- Seals a floating glass pane against the front flange of a vacuum oven. With the pump off, the oven may lose 20 mbar in 24 hours. Nitrogen left on at 0.2 bar must escape past the pane.
- Datum: chamber's axis and the flange's face.
- Groove: 6 mm wide, 4 mm deep, its centreline 274 mm square with corners of R 20.
- Flange: opening 258 mm square, outside 288 mm. Round it is a 2 mm gap to a flush front plate.
- Pane: flat, 310 mm square, corners cut off 201 mm from the middle. With the door shut it stands 5 mm from the flange, under 134 N of springs. It can move 1.7 mm in and 1.3 mm out.
- Vacuum presses the pane on with 7.6 kN.
- The flange runs at 180 °C and more.
- Users replace it by hand, without glue.
- 800 a year.

It must seal at first under a light spring load, then carry 7.6 kN, yet let overpressure out. One profile can't do all that, so it has a lip and a bead. Silicone stands the heat, and compression moulding in one piece leaves no joint to leak.

**Lip:** 0.6 to 1.1 mm thick and 6.5 mm high, it is folded by 1.5 mm as the door shuts. It leans outward at about 39° to the glass, so outside air presses it on and inside pressure pushes it off. At the pane's outer stop it still touches by 0.2 mm, so the venting must be tested.

**Bead:** 8 mm wide and 5 mm high, it carries 7,600 / (4 × 274) = 6.9 N/mm. It should give about 1.3 mm, less than the pane's 1.7 mm; this too needs testing.

**Foot:** 4.4 mm wide, with ribs of 6.8 mm that grip the 6 mm groove.

**Base:** 2.5 mm thick and 294 mm square, it covers the gap round the flange.

The part in CadQuery (millimetres):

```python
"""Door gasket. Silicone of 60 Shore A, drawn free. The foot's ribs grip the groove, and the door's springs fold the lip by 1.5, until the glass meets the bead.
The lip is 0.6 to 0.8 thick beyond its knee, and meets the glass at 39 degrees: dry, at a friction of 1, it folds with about 40 N of the springs' 134.
Vacuum presses the lip onto the glass and squeezes the bead by about 1.3; overpressure lifts the glass and escapes."""

import cadquery as cq

CHAMBER = 254
CHAMBER_R = 10
WALL = 4
SHELL = CHAMBER / 2 + WALL
SEAL_HALF = 137
GROOVE_H = 4
GASKET_HALF, GASKET_T, BEAD_W, BEAD_H = 147, 2.5, 8, 5
GASKET_FOOT_W, GASKET_RIB_W, GASKET_RIB_Z = 4.4, 6.8, (-3, -2)
SEAL_LIP_H = BEAD_H + 1.5
SEAL_LIP_INSIDE = ((141.5, GASKET_T), (142, 4.1), (145, SEAL_LIP_H))  # half width and height at root, knee and tip
SEAL_LIP_OUTSIDE = ((142.6, GASKET_T), (142.7, 3.7), (145.3, 6), (145.3, SEAL_LIP_H))


def chamber_square(half):
    """A square whose corners are concentric with the chamber's."""
    return cq.Sketch().rect(2 * half, 2 * half).vertices().fillet(half - CHAMBER / 2 + CHAMBER_R).reset()


def chamber_block(half, start, end):
    return cq.Workplane("XY", origin=(0, 0, start)).placeSketch(chamber_square(half)).extrude(end - start)


def chamber_ring(inner, outer, start, end):
    return chamber_block(outer, start, end).cut(chamber_block(inner, start, end))


def chamber_loft(rows):
    sections = [chamber_square(half).moved(cq.Location(cq.Vector(0, 0, z))) for half, z in rows]
    return cq.Workplane("XY").placeSketch(*sections).loft(ruled=True)


lip = chamber_loft(SEAL_LIP_OUTSIDE).cut(chamber_loft(SEAL_LIP_INSIDE))

result = (
    chamber_ring(SEAL_HALF - BEAD_W / 2, SEAL_HALF + BEAD_W / 2, 0, BEAD_H)
    .faces(">Z").edges().fillet(2.5)
    .union(chamber_ring(SHELL, GASKET_HALF, 0, GASKET_T))
    .union(chamber_ring(SEAL_HALF - GASKET_FOOT_W / 2, SEAL_HALF + GASKET_FOOT_W / 2, -GROOVE_H, 0))
    .union(chamber_ring(SEAL_HALF - GASKET_RIB_W / 2, SEAL_HALF + GASKET_RIB_W / 2, *GASKET_RIB_Z))
    .union(lip)
)
```
